On top of a robot's lifting column, this lid covers the rear part of a thick aluminium head plate and goes on from behind, after the arm's round neck is in place. From the neck's axis, with y to the rear, the neck is 144 mm across, the column's outside lies at x ±128 and y 126, a front lid begins near y −66, with a tongue 145 mm wide that reaches back beside the neck to y −26, and the plate has M4 threads at (±112, 0). A screen's boom turns on a 20 mm pin at (0, 108), with an 8 mm stop pin at (−9.4, 90.6); its bush bears on the lid with a flange 30 mm across and about 400 N. 30 are made a year.

Besides closing the column, the lid is the face that the boom's bush turns on, so it must be flat and hard enough for that. It is 3 mm 5052-H32 plate, laser-cut and coated. A circle 31 mm across round the boom pin must be masked before coating, as paint would wear away under the turning flange. The 400 N spreads over some 377 mm² of flange, about 1 N/mm², and the head plate backs it.

A slot 146 mm wide runs from the front edge to the neck's axis and ends in a half circle. The lid therefore slides in from behind and keeps 1 mm round the neck's rear half. Ahead of that the front lid's tongue fills most of the slot, with 0.5 mm of play at each side.

The boom pin passes through a 20.5 mm hole and the stop pin through an 8.5 mm one. The lid only clears the pins; the plate beneath locates them. Behind the larger hole 7.75 mm of metal remains. Two 4.5 mm holes at (±112, 0) take the screws, and the rear corners are rounded at 7.5 mm.

The model, in CadQuery:

```python
"""Rear column lid."""

import math
import cadquery as cq

SEAM = 1.5
COLUMN_X = 128
COLUMN_Y = (-175, 126)
COLUMN_SEAM_Y = -66
COLUMN_T = 1.5
COLUMN_BEND = 6
LID_T = 3
LID_SCREW_X = 112
LID_SCREW_Y = (-117, 0)
SHOULDER_NECK = (144, 110, 130)
BOOM_PIVOTS = [(0, 108), (244, 230), (498, 257), (721, 153)]
BOOM_PIN_D = 20
BOOM_RANGES = [(-40, 110), (-50, 110), (-50, 120)]
STOP_PINS = ((8, 24), (6, 20), (6, 20))
STOP_SLOT_R = 15.25
CLEAR = {3: 3.4, 4: 4.5, 5: 5.5, 6: 6.6, 8: 9, 10: 11}
SIDES = (1, -1)


def polar(r, angle):
    return r * math.cos(math.radians(angle)), r * math.sin(math.radians(angle))


def stop_radius(k):
    return STOP_SLOT_R + (STOP_PINS[k][0] + 1) / 2


def stop_pin(k, carrier_angle):
    """From the pivot k to its stop pin, on a carrier that lies at carrier_angle."""
    return cq.Vector(*polar(stop_radius(k), boom_angle(k) + 180 + sum(BOOM_RANGES[k]) / 2 - carrier_angle))


def boom_angle(k):
    (x0, y0), (x1, y1) = BOOM_PIVOTS[k:k + 2]
    return math.degrees(math.atan2(y1 - y0, x1 - x0))


end = COLUMN_Y[1]

seam, corner = COLUMN_SEAM_Y + SEAM / 2, COLUMN_BEND + COLUMN_T
r = SHOULDER_NECK[0] / 2 + 1
lid_holes = [(s * LID_SCREW_X, y) for y in LID_SCREW_Y if y > COLUMN_SEAM_Y for s in SIDES]

result = (
    cq.Workplane("XY")
    .moveTo(COLUMN_X, end)
    .lineTo(COLUMN_X, seam)
    .lineTo(r, seam)
    .lineTo(r, 0)  # the halves slide in round the neck
    .threePointArc((0, r), (-r, 0))
    .lineTo(-r, seam)
    .lineTo(-COLUMN_X, seam)
    .lineTo(-COLUMN_X, end)
    .close()
    .extrude(LID_T)
    .edges("|Z and >Y")
    .fillet(corner)
    .faces(">Z")
    .workplane(origin=(0, 0, LID_T))
    .pushPoints(lid_holes)
    .hole(CLEAR[4])
    .faces(">Z")
    .workplane(origin=(0, 0, LID_T))
    .pushPoints([BOOM_PIVOTS[0]])
    .hole(BOOM_PIN_D + 0.5)
    .faces(">Z")
    .workplane(origin=(0, 0, LID_T))
    .pushPoints([cq.Vector(*BOOM_PIVOTS[0]) + stop_pin(0, 0)])
    .hole(STOP_PINS[0][0] + 0.5)
)
```
